In a hand-operated safety switch, this piece takes torque from an 8.5 mm square on the handle's shaft, swings 46° with it and pushes a cam over its dead centre, after which a spring must be free to throw the cam ahead of a slow hand. Measured from the shaft, the cam's axis is 20 mm toward the lid, and its 6 mm drive pin moves at 9 mm radius through 54° each side of the line between the axes. From 6° of swing to the end the piece must also sit in a notch under the lid, 28 to 30 mm toward the hinge and 50.8 to 60.3 mm above the shaft; it shares a 5 mm gap with a 1.5 mm shaft flange and a 1 mm peened head, carries 100 N x 114 mm = 11.4 N m if a contact welds, and is needed 60,000 times a year.

Driving the cam and locking the lid with one flat plate ties the lock's timing to the handle. It is blanked from 2 mm S355 and zinc plated. With the flange and peened head, that thickness leaves 0.5 mm of the gap free.

- **Square:** the hole is 8.6 mm with 0.8 mm corners. Spread over half of each flat, the torque needs 11,400 / (4 x 3.45 x 2 x 1.73) = 239 N/mm², below the steel's 355. The shaft's softer square bears the same pressure and is to be tested.
- **Window:** the drive pin runs between 26.3 and 29 mm from the shaft, so the window spans 22.8 to 32.5 mm, with 0.5 mm spare at each end. It is much wider than the pin. The hand pushes on one flank, and past dead centre the pin can run ahead to the other side.
- **Finger:** an arc 6 mm wide at 62.5 mm radius slides through the lid's notch without changing height. It is 45° long, enough to stay engaged for the last 40° of swing.

The model, in build123d:

```python
"""Link."""

from math import atan2, degrees, radians, sin, tan
from build123d import *

FINGER_R, FINGER_W, FINGER_ARC = 62.5, 6, 45  # its finger stays in the catch until the contacts have parted
PIVOT_Z = 22.5
SWING = 23
PLATE = 2
SQUARE = 8.5
SQUARE_R = 0.8
ROTOR_Z = 42.5
PIN_R = 9
PIN_D = 6
PAST_OFF = 62
PAST_ON = 46
CAM_SWING = (PAST_OFF + PAST_ON) / 2
PIN_AT = Vector(0, ROTOR_Z - PIVOT_Z) + Vector(0, PIN_R).rotate(Axis.Z, CAM_SWING)  # from the lever's pivot
FREE_PLAY, FLANK_LEAN = SWING - degrees(atan2(-PIN_AT.X, PIN_AT.Y)), 20  # the link's window, each side of its middle


def sector(inner, outer, half_angle, margin):
    """Window about +y between two radii. Its flanks lean half_angle each way and pass the origin at a distance of margin; a negative margin, as here, sets them closer in."""
    with BuildSketch() as room:
        reach, apex = 2 * outer, -margin / sin(radians(half_angle))
        wide = reach * tan(radians(half_angle))
        Polygon((0, apex), (wide, apex + reach), (-wide, apex + reach), align=None)
        Circle(outer, mode=Mode.INTERSECT)
        Circle(inner, mode=Mode.SUBTRACT)
        split(bisect_by=Plane.XZ, keep=Keep.BOTTOM)
        fillet(room.vertices(), 1)
    return room.sketch


reach = ROTOR_Z - PIVOT_Z + PIN_R
with BuildPart() as link:
    with BuildSketch() as outline:
        with BuildLine():
            FilletPolyline((-12, -10), (12, -10), (14, reach + 4), (4, 50), (4, FINGER_R), (-6, FINGER_R), (-14, reach + 4),
                           radius=[9, 9, 9, 9, 1, 1, 9], close=True)
        make_face()
        with BuildLine(mode=Mode.PRIVATE):  # interlock finger
            arc = CenterArc((0, 0), FINGER_R, 94, -FINGER_ARC)
        SlotArc(arc, FINGER_W)
        fillet(outline.vertices().sort_by_distance((4, FINGER_R - FINGER_W / 2))[0], 1)
        RectangleRounded(SQUARE + 0.1, SQUARE + 0.1, SQUARE_R, mode=Mode.SUBTRACT)
        # the wide window lets the spring throw the drive pin ahead of the hand
        add(sector(PIN_AT.length - PIN_D / 2 - 0.5, reach + PIN_D / 2 + 0.5, FREE_PLAY + FLANK_LEAN,
                   PIN_D / 2 + 0.3 - PIN_AT.length * sin(radians(FLANK_LEAN))), mode=Mode.SUBTRACT)
    extrude(amount=PLATE)

result = link.part
```
